- Frames a battery hatch in a drone's deck, and holds down its sliding cover without tools.
- Datum: middle of the deck opening, at the deck's surface. The opening is 74 x 274 in a 3 mm skin that falls 1° to each side.
- Cover: 95 x 300 outside, 89 wide inside. It is laid on 13 mm forward and pushed aft.
- Five lugs in each of its sides, 60 apart. When shut, their tops are 8 mm up; they reach in to 41 from centre. Each is 7.1 long and 2.5 thick, its top bevelled by 1.3 mm at 45° at both ends; the middle pair then stands at the datum.
- The cover's foam seal is 6 thick and 5 wide, round a 68 x 258 mouth centred 4 forward. Its carrier stops 15 up. The foam should end 4 thick and then pushes with about 90 N.
- A 58 x 160 x 100 battery passes through.
- Rain, spray, sun. 24 a year.

Ten undercut catches on a closed ring would need a mould with slides, which 24 a year can't pay for. I sinter it in PA12 and seal the pores with epoxy.

The upstand's top is 11 mm above the deck, so the foam under the carrier is squeezed from 6 to 4 mm. Its 6.5 mm rim is wider than the foam. On each side five catches reach out to 44 mm and overlap the lugs by 3 mm. Each has a 20° ramp that draws the cover down, a 0.5 mm hump that it clicks behind, and a stop. The seal's 90 N puts 9 N on each.

A 95 x 300 flange bonds to the deck, its underside shaped to the 1° fall. A spigot with 0.6 mm of play on each side centres it in the opening. The 68 mm mouth leaves 5 mm on each side of the battery.

The model, in FreeCAD:

```python
"""Coaming."""

import math
import FreeCAD as App
import Part
from FreeCAD import Vector

DRAFT = 1  # degrees by which the deck falls to each side
BOND = 0.15
COVER_L = 300
COVER_W = 95
COVER_RIM = 5.5
COVER_WALL = 3
OPENING_L, OPENING_W, OPENING_R = 274, 74, 3
MOUTH_L, MOUTH_W, MOUTH_Y, MOUTH_RIM = 258, 68, -4, 6.5
COAMING_FLANGE, COAMING_TOP, COAMING_FOOT, COVER_PLAY = 4.5, 11, -4, 0.5
LUGS = 5
LUG_PITCH = 60
LUG_T = 2.5
LUG_CREST = 4.5
LUG_LEAD = 1.3
RAMP = 20
CATCH_LEAD = 1.5
DETENT = 0.5
HUMP_L, HUMP_PLAY = 1.2, 0.4  # the hump's back stands at 45 degrees: the cover opens when it is pressed down and forward
SIDES = (1, -1)  # port, starboard


def tan(degrees):
    return math.tan(math.radians(degrees))


def outline(points):
    """A closed polygon."""
    return Part.Face(Part.makePolygon(points + points[:1]))


def rounded_box(width, length, radius, bottom, top, y=0):
    """A block centred on (0, y), with rounded upright edges."""
    box = Part.makeBox(width, length, top - bottom, Vector(-width / 2, y - length / 2, bottom))
    upright = [e for e in box.Edges if abs(e.Vertexes[0].Z - e.Vertexes[1].Z) > 1e-6]
    return box.makeFillet(radius, upright)


SKIRT_X, LUG_TOP = COVER_W / 2 - COVER_WALL, COVER_RIM + LUG_T  # inside of the cover's sides
LUG_HALF = LUG_CREST / 2 + LUG_LEAD


def round_mouth(distance, bottom, top):
    """A block whose outline lies at a distance round the hatch's mouth."""
    return rounded_box(MOUTH_W + 2 * distance, MOUTH_L + 2 * distance, max(distance, 0) + 1, bottom, top, MOUTH_Y)


def latch_row(points, x, depth):
    """One outline, seen from the side, extruded at each of the latches along a side of the hatch."""
    row = []
    for i in range(LUGS):
        shift = (i - (LUGS - 1) / 2) * LUG_PITCH
        face = outline([Vector(x, y + shift, z) for y, z in points])
        row.append(face.extrude(Vector(depth, 0, 0)))
    return row


seat, stop = -LUG_CREST / 2 - HUMP_PLAY, LUG_HALF + COVER_PLAY
hump, low = seat - DETENT, LUG_TOP - DETENT
tip = hump - HUMP_L - CATCH_LEAD / tan(RAMP)
catch = [(tip, COAMING_TOP), (tip, low + CATCH_LEAD), (hump - HUMP_L, low), (hump, low), (seat, LUG_TOP), (stop, LUG_TOP),
         (stop, COAMING_FLANGE), (stop + COVER_WALL, COAMING_FLANGE), (stop + COVER_WALL, COAMING_TOP)]

flange = rounded_box(COVER_W, COVER_L, 5, -2, COAMING_FLANGE)
camber = BOND / 2 - 60 * tan(DRAFT)
deck = outline([Vector(x, -COVER_L, z) for x, z in
                [(-60, camber), (0, BOND / 2), (60, camber), (60, -3), (-60, -3)]])
flange = flange.cut(deck.extrude(Vector(0, 2 * COVER_L, 0)))

upstand = round_mouth(MOUTH_RIM, COAMING_FLANGE, COAMING_TOP)

catches = []
for hand in SIDES:  # catches: ramp, hump, seat and stop
    catches += latch_row(catch, hand * MOUTH_W / 2, hand * (SKIRT_X - COVER_PLAY - MOUTH_W / 2))

spigot = rounded_box(OPENING_W - 1.2, OPENING_L - 1.2, OPENING_R, COAMING_FOOT, COAMING_FLANGE)
foot_edges = [e for e in spigot.Edges if all(abs(v.Z - COAMING_FOOT) < 1e-6 for v in e.Vertexes)]
spigot = spigot.makeChamfer(0.6, foot_edges)

part = flange.multiFuse([upstand, spigot] + catches).removeSplitter()
part = part.cut(round_mouth(0, -20, 20)).removeSplitter()

# upper edge of the mouth
mouth_edges = [e for e in part.Edges
               if all(abs(v.Z - COAMING_TOP) < 1e-4
                      and abs(v.X) < MOUTH_W / 2 + 0.01
                      and abs(v.Y - MOUTH_Y) < MOUTH_L / 2 + 0.01 for v in e.Vertexes)]
result = part.makeChamfer(0.3, mouth_edges)
Part.show(result)
```
